On a drone's landing gear, small fittings must be hung from the legs, which are 20 mm aluminium tubes and may not be drilled for them. One design serves two uses. On two legs it holds the end of a 12 mm cross bar that carries a 110 g radar; the bar meets the leg 20 degrees off square and ends 6 mm past its M4 cross bolt. On a third leg it holds the main power socket by a tab 12 mm thick and 14 mm wide, also with an M4 cross bolt, and a hand pulls the plug straight away from the leg with about 100 N. The height on the leg is set at assembly, before the foot is fitted. Water and farm chemicals reach it. Three go on each aircraft, 900 a year.

Both uses want a 12 mm thing bolted beside a 20 mm tube, so one milled aluminium piece has a ring for the leg and a fork for the rest. It is 14 mm thick, as wide as the socket's tab.

The ring is 28 mm outside with a 20.2 mm bore. It slides on from the leg's end, and an M3 screw across a 4.4 mm slit pinches it at any height. One ear is threaded, so there is no nut. The plug's pull bears on the slit side of the ring, which the screw holds together, and doesn't rely on friction.

The fork's gap is 12.4 mm between 5 mm cheeks. Its M4 bolt lies 22 mm from the leg's axis. The slanting bar's corner reaches 7.7 mm past the bolt, to 14.3 mm from the axis, and so clears the gap's floor at 14 mm. That floor leaves 3.9 mm of metal round the bore.

CAD program (build123d, mm):

```python
"""Collar. A slit ring that a screw pinches on the leg, with a fork on its other side."""

from build123d import *

PLAY = 0.2  # of a tube in its socket
CLEAR = {3: 3.2, 4: 4.2, 5: 5.3, 6: 6.1}  # close clearance holes
LEG_D = 20
COLLAR_D, COLLAR_T, COLLAR_EAR, COLLAR_BOLT, COLLAR_PINCH, PINCH_EAR = 28, 14, 5, 22, 16, 4
BAR_D = 12


def rod(d, length, at=(0, 0, 0), along=(0, 0, 1)):
    return Solid.make_cylinder(d / 2, length, Plane(at, z_dir=along))


def cross_hole(size, at, along, length=60):
    return rod(CLEAR[size], length, Vector(at) - Vector(along) * length / 2, along)


SLIT = 4.4
COLLAR_GAP = BAR_D + 0.4
COLLAR_W = COLLAR_GAP + 2 * COLLAR_EAR
PINCH_X = SLIT / 2 + PINCH_EAR

with BuildPart() as collar:
    with BuildSketch() as plan:
        Circle(COLLAR_D / 2)
        Rectangle(COLLAR_W, COLLAR_BOLT + 6, align=(Align.CENTER, Align.MAX))
        Rectangle(2 * PINCH_X, COLLAR_PINCH + 4, align=(Align.CENTER, Align.MIN))
        fillet(plan.vertices().filter_by(lambda v: 1 < abs(v.Y) < COLLAR_D / 2), 2.2)
        Circle((LEG_D + PLAY) / 2, mode=Mode.SUBTRACT)
        Rectangle(SLIT, COLLAR_D, align=(Align.CENTER, Align.MIN), mode=Mode.SUBTRACT)
        with Locations((0, -COLLAR_D / 2)):
            RectangleRounded(COLLAR_GAP, COLLAR_D, 2.2, align=(Align.CENTER, Align.MAX), mode=Mode.SUBTRACT)
    extrude(amount=COLLAR_T / 2, both=True)
    add(cross_hole(4, (0, -COLLAR_BOLT, 0), (1, 0, 0)), mode=Mode.SUBTRACT)
    add(rod(CLEAR[3], 20, (0, COLLAR_PINCH, 0), (1, 0, 0)), mode=Mode.SUBTRACT)
    add(rod(3, 20, (0, COLLAR_PINCH, 0), (-1, 0, 0)), mode=Mode.SUBTRACT)

result = collar.part
```
